This part carries a server's blind-mate coolant plug and joins it to a hose, while floating 1 mm any way between a washer and a cup and being centred by a sponge ring (25.2 x 18, 3 thick). From the plug's seat at z = 0, rearward: the plug has a 12.2 neck with a 12 x 2 O-ring over the first 2.6 mm, then a 9/16-18 thread to z = 10 and a 12.4 mm valve part to z = 14.6; the washer's face is at z = 6.5 (hole 20.2), the cup's floor at 12.1 (bore 25, hole 18.5), the housing ends at 31.5, and the hose (cuff 12.0) starts at 38. It passes 6 l/min of water-glycol at 6.9 bar, pushes the cup back with up to 139 N, and must be held from turning while the plug is tightened; 40,000 a year.

Turned from 316 bar, the spindle has its flange, groove, gland and thread cut in one chucking, so the plug sits true to the sliding faces.

The flange is 5.5 thick in a 5.6 gap, so it slides without rattling, and 23 across in the 25 bore, which gives the 1 mm float. A 3.1 mm groove in its rim takes the sponge ring. The 18 neck and 16 shank have more room than the flange, so only the flange stops the float.

At the front, a 15.4 counterbore squeezes the O-ring by 20%. The thread runs to z = 11.5, and its 12.9 drilling to z = 15, 0.4 behind the valve part, which is thereby shut in. A 9.5 bore leads on to the hose's socket, 12.1 wide and 6 deep. The tail round it is turned down to 13.8, leaving a thin 0.85 lip to weld to the cuff.

Flats 14 across start at z = 32, just outside the housing, for a spanner.

CAD program (FreeCAD, mm):

```python
"""Float spindle. The floating carrier: the plug screws into its front, the main hose is welded into its tail.

Here z runs rearward from the plug's tip, so the plug's seat, the brief's z = 0, is at z = 38.
"""

import FreeCAD as App
import Part
from FreeCAD import Vector

BRAZE_GAP = 0.05
MAIN_HOSE = (12, 12.8, 11)
SOCKET_L = 6
HEX_Z = (30, 38)
PLUG_END = 48
BOSS_THREAD = 14.29
TAP_DRILL = 12.9
GLAND = (12.2, 15.4, 2.6)
BLOCK_BORE = 27
RING_Z = 42.4
RING_T = 1.1
WASHER_T = 1
NECK_D = 18
SHANK_D = 16
SPINDLE_END = 82
FLANGE_D = 23
FLANGE_LAND = 1.2
SPONGE_T = 3
END_PLAY = 0.1
FLATS_AF, FLATS_Z, SPINDLE_BORE = 14, 70, 9.5  # a spanner holds the spindle here, ahead of the hose's socket, while the plug is tightened


def rod(d, z0, z1):
    return Part.makeCylinder(d / 2, z1 - z0, Vector(0, 0, z0))


GLAND_Z = HEX_Z[1] + GLAND[2]
WASHER_Z, THREAD_END, TAP_FLOOR = RING_Z + RING_T, PLUG_END + 1.5, PLUG_END + 5
FLANGE_FRONT = WASHER_Z + WASHER_T
SPONGE_Z = (FLANGE_FRONT + FLANGE_LAND, FLANGE_FRONT + FLANGE_LAND + SPONGE_T + END_PLAY)
FLANGE_REAR, CUFF_Z = SPONGE_Z[1] + FLANGE_LAND, SPINDLE_END - SOCKET_L
SPINDLE_FRONT = [(NECK_D / 2, HEX_Z[1]), (NECK_D / 2, FLANGE_FRONT), (FLANGE_D / 2, FLANGE_FRONT), (FLANGE_D / 2, FLANGE_REAR)]
SPINDLE_REAR = [(SHANK_D / 2, FLANGE_REAR), (SHANK_D / 2, CUFF_Z - 0.5), (FLATS_AF / 2 - 0.1, CUFF_Z + 0.6), (FLATS_AF / 2 - 0.1, SPINDLE_END)]
SPINDLE_GLAND = [(GLAND[1] / 2, GLAND_Z), (GLAND[1] / 2, HEX_Z[1] + 0.5), (GLAND[1] / 2 + 0.2, HEX_Z[1])]

sponge_groove = rod(BLOCK_BORE, *SPONGE_Z).cut(rod(NECK_D, *SPONGE_Z))
flats = [
    Part.makeBox(SHANK_D, SHANK_D, SPINDLE_END - FLATS_Z, Vector(x, -SHANK_D / 2, FLATS_Z))
    for x in (-FLATS_AF / 2 - SHANK_D, FLATS_AF / 2)
]

profile = [*SPINDLE_FRONT, *SPINDLE_REAR, (0, SPINDLE_END), (0, GLAND_Z), *SPINDLE_GLAND]
outline = Part.makePolygon([Vector(r, 0, z) for r, z in [*profile, profile[0]]])
spindle = Part.Face(outline).revolve(Vector(0, 0, 0), Vector(0, 0, 1), 360)
for tool in (
    sponge_groove,
    rod(BOSS_THREAD, GLAND_Z, THREAD_END),
    rod(TAP_DRILL, GLAND_Z, TAP_FLOOR),
    rod(SPINDLE_BORE, GLAND_Z, SPINDLE_END),
    rod(MAIN_HOSE[0] + 2 * BRAZE_GAP, CUFF_Z, SPINDLE_END),
    *flats,
):
    spindle = spindle.cut(tool)

result = spindle.removeSplitter()
Part.show(result)
```
